Needed: the exchangeable jaw of a two-finger air gripper that lifts 14 mm steel shafts from nests. Operators crash it, so any new one must fit any finger without setting. Coordinates start at the finger's pivot, x to the tip, y outward.

- The finger offers a flat face at y 1, from x 5.1 to 21, 7.92 mm wide. Two 3 m6 dowels at x 7 and 18 and an M3 screw at x 12.5 stand 3.5 mm inward from it. Behind x 5.1 a blend of 1.6 mm radius rises inward from this face, up to x 3.5.
- With the fingers parallel, the shaft's centre is at x 54.5, y -5, its axis along the pivot.
- The tip may pass the shaft's centre by 4 mm and reach out to y 6.
- Empty, the fingers close 1.7° past parallel; opposite jaws must not touch.
- The shaft pushes back with up to 37 N.
- Oil mist. 400 a year, plus spares.

Since this piece is meant to be replaced, it should be cheap and need no fitting. I mill it from pre-hardened 42CrMo4 at about 30 HRC. Hardening afterwards could warp the lip, which is only 0.75 mm thick at its thinnest.

The seat is a 14 mm bore shared by both jaws when parallel, 15 mm wide along the shaft to keep it straight. The lip ends 3 mm past the shaft's centre, and its back is bevelled 16° to enter the nest. The inner face at y -3 leaves 1.2 mm between empty jaws.

The front dowel has a round hole. The rear one has a slot 0.3 mm longer, so it sets direction only and small pitch errors do no harm. The tang is 4 mm thick; at the front dowel 37 N × 36.5 mm over 13 mm³ is about 105 MPa. A 0.9 mm chamfer at the rear clears the finger's blend.

The model, in OpenSCAD:

```openscad
/* Jaw blade. */

$fn = 96;
eps = 0.01;

EDGE = 0.3; // broken edges and lead-ins
SLOT_W = 8;
PIVOT_Y = 5;
PIN_D = 3;
SIDE_PLAY = 0.08;
DOWEL_PLAY = 0.02;
// the blade's rear dowel hole is a short slot, so that any blade fits any lever
DOWEL_TRAVEL = 0.3;
DOWEL_SLOT_EDGE = 0.2;
FINGER_W = SLOT_W - SIDE_PLAY;
LAP_Y = 1;
SCREW_AT = 12.5;
DOWEL_OFFSET = 5.5;
DOWELS_AT = [SCREW_AT - DOWEL_OFFSET, SCREW_AT + DOWEL_OFFSET];
SCREW_D = 3;
TANG_AT = 4.2;
TANG_CHAMFER = 0.9; // the chamfer clears the lever's blend
BLADE_FACE = -3;
BLADE_BACK = 4.5;
SHOULDER_AT = 23.5;
SHOULDER_ANGLE = 15;
TIP_AT = 44.5;
TIP_W = 15;
BLADE_L = 57.5;
BEVEL_AT = 49.5;
BEVEL_ANGLE = 16;
ROOT_R = 0.5;
// the seats form one circle when the fingers are parallel
PART_D = 14;
PART_AT = 54.5;

SHOULDER_TOP = SHOULDER_AT + (BLADE_BACK - LAP_Y) * tan(SHOULDER_ANGLE);
LIP_BACK = BLADE_BACK - (BLADE_L - BEVEL_AT) * tan(BEVEL_ANGLE);

// Rounds the inner corners of a profile.
module fillet_roots() {
    offset(r = -ROOT_R) offset(delta = ROOT_R) children();
}

// Side view: tang, shank and tip, bevelled to a thin lip.
module side_profile() {
    difference() {
        fillet_roots()
            polygon([
                [TANG_AT, BLADE_FACE],
                [BLADE_L, BLADE_FACE],
                [BLADE_L, LIP_BACK],
                [BEVEL_AT, BLADE_BACK],
                [SHOULDER_TOP, BLADE_BACK],
                [SHOULDER_AT, LAP_Y],
                [TANG_AT + TANG_CHAMFER, LAP_Y],
                [TANG_AT, LAP_Y - TANG_CHAMFER]
            ]);
        translate([PART_AT, -PIVOT_Y]) circle(d = PART_D);
    }
}

// Top view: narrow shank and wide tip.
module plan_profile() {
    fillet_roots() {
        translate([0, -FINGER_W / 2]) square([BLADE_L + 1, FINGER_W]);
        translate([TIP_AT, -TIP_W / 2]) square([BLADE_L + 1 - TIP_AT, TIP_W]);
    }
}

// A hole through the lap, with a 45 degree lead-in; travel makes it a slot.
module lap_hole(x, d, lead = 0, travel = 0) {
    translate([x, LAP_Y, 0]) rotate([-90, 0, 0]) {
        hull()
            for (side = [-1, 1])
                translate([side * travel / 2, 0, BLADE_FACE - LAP_Y - eps])
                    cylinder(d = d, h = LAP_Y - BLADE_FACE + 2 * eps);
        if (lead > 0)
            hull()
                for (side = [-1, 1])
                    translate([side * travel / 2, 0, -lead])
                        cylinder(r1 = d / 2, r2 = d / 2 + lead + eps, h = lead + eps);
    }
}

difference() {
    intersection() {
        linear_extrude(height = TIP_W + 2, center = true) side_profile();
        translate([0, BLADE_FACE - 1, 0]) rotate([-90, 0, 0])
            linear_extrude(height = BLADE_BACK - BLADE_FACE + 2) plan_profile();
    }
    // the rear dowel sets only the blade's direction
    lap_hole(DOWELS_AT[0], PIN_D + DOWEL_PLAY, DOWEL_SLOT_EDGE, DOWEL_TRAVEL);
    lap_hole(DOWELS_AT[1], PIN_D + DOWEL_PLAY, EDGE - DOWEL_PLAY / 2);
    lap_hole(SCREW_AT, SCREW_D);
}
```
